- Carries the post that ends the travel of a robot's elbow, in both directions.
- Datum: centre of the post.
- Post: 22 mm foot, pressed in. Above the block it wears a soft sleeve 44 mm across and 28 mm long, which must touch the other arm before anything else does.
- The arm comes from below at one end of the travel and from +x at the other, with up to 10 kN at mid-height of the sleeve.
- Fixing: three M10 threads in an aluminium housing, at (−41, −4), (−41, 88) and (−93, −4), under a 3 mm sheet that the block clamps.
- Indoors, painted surroundings. One per robot, 1,000 a year.

The push acts 14 mm above the block and tries to lever the post out of its hole, so thickness comes first. In 20 mm plate the moment about mid-hole is 10 kN × 24 mm = 240 Nm. The edge of the hole then sees about 6 × 240,000/(22 × 20²) + 23 = 186 MPa. S355 bears that.

Laser cutting gives the outline. The post's seat is bored afterwards, since a press fit needs a true hole.

Toward the arm the edges stay 17 and 18 mm from the post's centre, inside the sleeve's 22 mm radius, so the soft sleeve always touches first. That still leaves 6 mm of steel round the seat. The rest of the outline is a triangle round the three screws. Their heads are sunk 12 mm deep, which leaves 8 mm under them.

The model, in CadQuery:

```python
"""Stop block. The origin lies on the elbow's axis, and the post's centre at (-107, -88). y runs downward, against the brief's second coordinate; z rises from the sheet toward the sleeve."""

import cadquery as cq

THREAD = {3: (0.5, 3.4, 6.5, 5.5, 2.5), 4: (0.7, 4.5, 8, 7, 3), 5: (0.8, 5.5, 10, 8.5, 4), 6: (1, 6.6, 11, 10, 5), 8: (1.25, 9, 15, 13, 6),
          10: (1.5, 11, 18, 16, 8), 12: (1.75, 13.5, 20, 18, 10), 16: (2, 17.5, 34, 24, 14), 20: (2.5, 22, 40, 30, 17)}
STOP_BLOCK_SCREWS = ((-148, 84), (-148, 176), (-200, 84))
DAMPER_3_AT, ELBOW_POST_FOOT, STOP_BLOCK_T, STOP_BLOCK_SINK = (-107, 88), 22, 20, 12
STOP_BLOCK = [(-90, 70, 17), (-90, 102, 17), (-138, 190, 12), (-158, 190, 12), (-215, 92, 12), (-215, 70, 12)]
LEAD_IN = 0.3


def from_far(points):
    """Points (x, z) as they lie on a plane that looks along +y."""
    return [(p[0], -p[1], *p[2:]) for p in points]


corners = from_far(STOP_BLOCK)
block = cq.Workplane("XY").polyline([(x, y) for x, y, _ in corners]).close().extrude(STOP_BLOCK_T)
for x, y, radius in corners:
    block = block.edges(cq.selectors.NearestToPointSelector((x, y, STOP_BLOCK_T / 2))).fillet(radius)

# screws
_, clearance, head, *_ = THREAD[10]
block = (
    block.faces(">Z").workplane(origin=(0, 0, STOP_BLOCK_T))
    .pushPoints(from_far(STOP_BLOCK_SCREWS))
    .cboreHole(clearance, head, STOP_BLOCK_SINK)
)

# stop post: a fine bore with a lead-in
result = (
    block.faces(">Z").workplane(origin=(0, 0, STOP_BLOCK_T))
    .pushPoints(from_far([DAMPER_3_AT]))
    .cskHole(ELBOW_POST_FOOT, ELBOW_POST_FOOT + 2 * LEAD_IN, 90)
)
```
